On a tyre changer's table, each jaw carrier rides on top of a slotted plate. This part runs underneath and keeps the carrier from lifting. Two of the four jaws use it.

- Datum: axis of the M10 link bolt, at the plate's underside; "in" is toward the table's centre.
- Plate 14 mm thick, slot 26 mm wide.
- The carrier's tongue fills the slot from 62 mm in to 24 mm out. With its shim it ends 0.4 mm below the plate, and this part is pulled up against it.
- An M10 thread in the carrier lies 40 mm in. The link bolt also passes through into the carrier.
- Links swing 16.7 mm below the plate, so nothing else may project there.
- Clamping a rim tips the jaw and pulls up to 3 kN on either end.
- Soap, water and grit.
- 2,000 a year.

A flat block does this job, so it is laser cut from 16 mm S355 plate, milled on its lower face, countersunk and powder coated. That thickness, with the 0.4 mm running gap, clears the links by only 0.3 mm. Rolled 16 mm plate can come about 1 mm too thick, and would then reach 0.7 mm into their space. So I have the lower face milled to leave 16.0 mm at most, before countersinking and coating; two coats of 0.08 mm then still leave 0.14 mm.

I make it 44 mm wide, which gives 9 mm of bearing on each side of the slot. It reaches 58 mm inward and 24 mm outward from the link bolt, so nearly the whole tongue backs it and the tipping load acts on a long base.

The inner screw must not touch the swinging links, so its head is sunk in a 22.4 mm countersink. That is also the weakest section: 3,000 N acting 18 mm away gives 3,000 x 18 / (21.6 x 16² / 6) = 59 MPa, even if the whole countersink width is left out. The link bolt has a plain 10.5 mm hole. Corners are rounded 4 mm so that they do not dig into the plate.

The part in FreeCAD (millimetres):

```python
"""Slide.

x points out from the table's centre, and x = 0 lies 10 mm inward of the link bolt.
z = 0 is the lower face, 16.4 mm below the plate.
"""

import FreeCAD as App
import Part
from FreeCAD import Vector

TONGUE = (-52, 34)
LINK_PIN = 10
JAW_SCREW = -30
SLIDE_THICK = 16  # at most, before coating: the lower face is milled to clear the links

end = TONGUE[1]
width = 44
start = JAW_SCREW - 18

body = Part.makeBox(end - start, width, SLIDE_THICK, Vector(start, -width / 2, 0))
upright = [e for e in body.Edges if abs(e.tangentAt(e.FirstParameter).z) > 0.99]
body = body.makeFillet(4, upright)

link_hole = Part.makeCylinder(10.5 / 2, SLIDE_THICK + 2, Vector(LINK_PIN, 0, -1))
screw_hole = Part.makeCylinder(10.5 / 2, SLIDE_THICK + 2, Vector(JAW_SCREW, 0, -1))
# 90 degree countersink, open at the lower face
countersink = Part.makeCone(22.4 / 2, 0, 22.4 / 2, Vector(JAW_SCREW, 0, 0))

result = body.cut(link_hole).cut(screw_hole).cut(countersink)
Part.show(result)
```
